Four shrink-wrapped lithium packs, 89 x 208 mm and 2.56 kg each, lie side by side in a drone's metal tray, and something soft must go beneath them. The tray's flat floor measures 366 x 213 mm. From its centre, four screws with heads 7.6 mm wide and 2.2 mm high stand at 130 mm lengthwise and 70 mm across, and must stay within reach of a key. Two slots for straps, 29 x 4 mm, lie across the middle at 45 mm either side. Four windows of 66 x 116 mm are centred at 46.5 and 136 mm lengthwise, both ways. A hard landing presses with 1.1 kN in all. One goes into each aircraft, 120 a year.

A bare pack resting on a screw head could be pierced, so the main size is thickness. I take 5 mm foam, which stands 2.8 mm above the 2.2 mm heads. The packs' long edges are rounded to 4 mm, so the landing load spreads over only about 370 cm² of foam, or 0.030 MPa. Soft polyurethane foam would let the packs down onto the heads at that pressure. I therefore take closed-cell polyethylene foam of 45 kg/m³, which needs about 0.05 MPa to give by a quarter. It stays over 3.7 mm thick, and the packs 1.5 mm clear of the heads.

The sheet fills the flat floor, 366 x 213 mm with 5 mm corners, so it can't wander. Round each screw it has a 9.5 mm hole, wider than the 7.6 mm head. The tray can then be unscrewed with the foam in place.

The strap slots and the four windows repeat those in the tray, so that the straps pass and no foam hangs over an opening.

The outline and every opening are cut by laser in one pass, which needs no die at 120 a year. Adhesive on the underside holds the sheet to the tray when packs are lifted out.

The model, in CadQuery:

```python
"""Battery mat. It keeps the packs off the heads of the tray's screws, which stay within reach."""

import cadquery as cq

SHEET, BEND_R = 1.5, 1.5  # the tray's sheet, and the inside radius of its bends
KEY_HOLE = 9.5
PILLAR_AT = (130, 70)
PACK_SIZE = (89, 208, 63)
PACK_PITCH = 89.5
PACK_GAP = 4
TRAY_HALF = (186, 109.5)
TRAY_WINDOW = (66, 116, 12)
MAT_T = 5
PACK_X = sorted(s * ((PACK_GAP + PACK_SIZE[0]) / 2 + k * PACK_PITCH) for s in (1, -1) for k in range(2))
STRAP_W = 25
STRAP_Y = 45
SIDES = (1, -1)


def four(x, y):
    return [(sx * x, sy * y) for sx in SIDES for sy in SIDES]


windows = (
    cq.Workplane("XY")
    .pushPoints([(x, 0) for x in PACK_X])
    .rect(*TRAY_WINDOW[:2])
    .extrude(MAT_T)
    .edges("|Z")
    .fillet(TRAY_WINDOW[2])
)

mat = (
    cq.Workplane("XY")
    .rect(*(2 * (h - SHEET - BEND_R) for h in TRAY_HALF))
    .extrude(MAT_T)
    .edges("|Z")
    .fillet(5)
    .cut(windows)
    .faces(">Z")
    .workplane(origin=(0, 0, MAT_T))
    .pushPoints([(0, s * STRAP_Y) for s in SIDES])
    .slot2D(STRAP_W + PACK_GAP, PACK_GAP, 90)
    .cutThruAll()
    .pushPoints(four(*PILLAR_AT))
    .hole(KEY_HOLE)
)

result = mat
```
